Middle body of a servo motor, within 60 mm square. Positions run from its front end; angles anticlockwise from the right, seen from behind.

- Steel stator, 55.09 mm across, from 21.5 to 68.5: stays gripped when 80 K warm, and reacts 3.8 N m.
- Disc, 52.5 mm across, spinning from 8.5 to 13.5.
- End castings 84 mm apart: each enters 4 mm with a 54.97 mm spigot, a 55 x 1 O-ring in the corner, and four M3 screws reaching 6 mm in, on a 62.5 mm circle at 32 degrees and every 90.
- Top: a cable guide of 15.8 x 6.4 mm passes through at 77.8; an M3 earth screw, needing bare metal, stands 11.4 right at 78; two M2.5 screws stand 13.5 either side at 67.5 and must not leak.
- Corners: M4 heads 24.75 mm from both centre planes need a driver from behind.

30,000 a year.

Everything runs along one axis, so I extrude the section in 6063-T6, with no draft to thin the wall. It is anodised before it is bored and tapped, so that seats and the earth thread are bare.

The bore is 55 mm, 0.09 mm tight on the stator. At 80 K the aluminium outgrows the steel by about 0.05 mm and still grips. Ahead of the stator the bore stays at 54.2 mm: a shoulder to push against, with 0.85 mm round the spinning disc. Chamfers of 1.45 mm at both ends house the O-rings.

The corners are hollowed to shoulders 19.5 mm from the axis, with a 6.5 mm radius round the M4 heads. The wall is 2.5 mm at the flats, and the thicker shoulders take the M3 threads, 7.5 mm deep. The window is 16 x 6.6 mm. Both M2.5 holes end blind, so no water follows the screws. Two sides carry bands of fine ribs.

The model, in CadQuery:

```python
"""Frame, built about z, which runs to the rear from its front end; y is up.

A name that ends in _AT is a distance behind the motor's mounting face, which lies 7.5 mm ahead of the frame's front end.
"""

import math
import cadquery as cq

SIDE = 60
SHOULDER = 19.5  # from the axis to the flank of each corner recess
RECESS_R = 6.5
SHOULDER_R = 2
FRAME_AT = 7.5
HOUSING_AT = 91.5
TIE_R = 31.25  # circle of the M3 screws that hold flange and housing to the frame
TIE_ANGLE = 122
TIE_THREAD = 7.5
BORE = 55
RIB_FIRST = 11.8
RIB_PITCH = 0.6
RIB_COUNT = 9
RIB_DEEP = 0.07
RAW_BORE = 54.2  # stays as the stator's shoulder
FRONT_SEAT = 5
ORING_CHAMFER = 1.45  # the O-ring lies in this corner
WINDOW = (16, 6.6)  # for the wire guide, under the power hood
WINDOW_AT = 85.3
WINDOW_R = 2.5
HOOD_THREAD = (4, 0.7)  # depth, and drilled beyond it; blind, so that no water follows the screws
EARTH_X = 11.4
EARTH_AT = 85.5
STACK_AT = 29
POWER_HOOD_AT = 64
POWER_SCREW = (13.5, 11, 5.8)  # x, y, seat
TAP_DRILL = {2.5: 2.05, 3: 2.5, 5: 4.2}
DRILL_PAST = {2.5: 1.4, 3: 1.5, 5: 2.5}


def tan(angle):
    return math.tan(math.radians(angle))


def polar(radius, angle):
    return radius * math.cos(math.radians(angle)), radius * math.sin(math.radians(angle))


def around(radius, count, first):
    return [polar(radius, first + 360 / count * k) for k in range(count)]


TIES = around(TIE_R, 4, TIE_ANGLE)


def revolved(points):
    """A solid turned about z, through corners (radius, z)."""
    return cq.Workplane("XZ").polyline(points).close().revolve(360, (0, 0, 0), (0, 1, 0))


def reach(edge):
    """The greater of an upright edge's distances from the planes x = 0 and y = 0."""
    return max(abs(edge.Center().x), abs(edge.Center().y))


def body(length):
    """The square with four hollowed corners."""
    return (
        cq.Workplane("XY")
        .rect(SIDE, 2 * SHOULDER)
        .extrude(length)
        .union(cq.Workplane("XY").rect(2 * SHOULDER, SIDE).extrude(length))
        .edges("|Z")
        .filter(lambda e: reach(e) < SHOULDER + 1)
        .fillet(RECESS_R)
        .edges("|Z")
        .filter(lambda e: reach(e) > SIDE / 2 - 1)
        .fillet(SHOULDER_R)
    )


def tapped_hole(d, depth, past=None):
    """A blind thread below z = 0, with the rest of its drilled hole."""
    core, drilled = TAP_DRILL[d] / 2, depth + (past or DRILL_PAST[d])
    return revolved([(0, 0), (d / 2, 0), (d / 2, -depth), (core, -depth), (core, -drilled), (0, -drilled - core / tan(70))])


FRAME_LONG = HOUSING_AT - FRAME_AT
FRAME_BORE = [(BORE / 2 + ORING_CHAMFER, FRAME_LONG), (BORE / 2, FRAME_LONG - ORING_CHAMFER), (BORE / 2, STACK_AT - FRAME_AT), (RAW_BORE / 2, STACK_AT - FRAME_AT),
              (RAW_BORE / 2, FRONT_SEAT + 1.5), (BORE / 2, FRONT_SEAT), (BORE / 2, ORING_CHAMFER), (BORE / 2 + ORING_CHAMFER, 0)]
HOOD_THREADS = [(side * POWER_SCREW[0], POWER_HOOD_AT + POWER_SCREW[1] - FRAME_AT) for side in (-1, 1)]
EARTH_THREAD = (EARTH_X, EARTH_AT - FRAME_AT)


def rib_grooves():
    """The grooves between two bands of fine ribs on the left and two on the right."""
    start = RIB_FIRST - RIB_PITCH / 2
    end = start + RIB_COUNT * RIB_PITCH
    points = [(SIDE / 2 + 1, start), (SIDE / 2, start)]
    for k in range(RIB_COUNT):
        points.append((SIDE / 2 - RIB_DEEP, start + (k + 0.5) * RIB_PITCH))
        points.append((SIDE / 2, start + (k + 1) * RIB_PITCH))
    points.append((SIDE / 2 + 1, end))
    band = cq.Workplane("XY").polyline(points).close().extrude(FRAME_LONG)
    return band.mirror("XZ", union=True).mirror("YZ", union=True)


frame = body(FRAME_LONG).cut(rib_grooves())
frame = frame.cut(revolved([*FRAME_BORE, (0, 0), (0, FRAME_LONG)]))

tie_hole = tapped_hole(3, TIE_THREAD)
for x, y in TIES:
    frame = frame.cut(tie_hole.rotate((0, 0, 0), (1, 0, 0), 180).translate((x, y, 0)))
    frame = frame.cut(tie_hole.translate((x, y, FRAME_LONG)))

window = (
    cq.Workplane("XZ", origin=(0, SIDE / 2, WINDOW_AT - FRAME_AT))
    .rect(*WINDOW)
    .extrude(SIDE / 4)
    .edges("|Y")
    .fillet(WINDOW_R)
)
earth_hole = cq.Workplane("XZ", origin=(0, SIDE / 2, 0)).pushPoints([EARTH_THREAD]).circle(3 / 2).extrude(SIDE / 4)
frame = frame.cut(window).cut(earth_hole)

hood_hole = tapped_hole(2.5, *HOOD_THREAD).rotate((0, 0, 0), (1, 0, 0), -90)
for x, z in HOOD_THREADS:
    frame = frame.cut(hood_hole.translate((x, SIDE / 2, z)))

result = frame
```
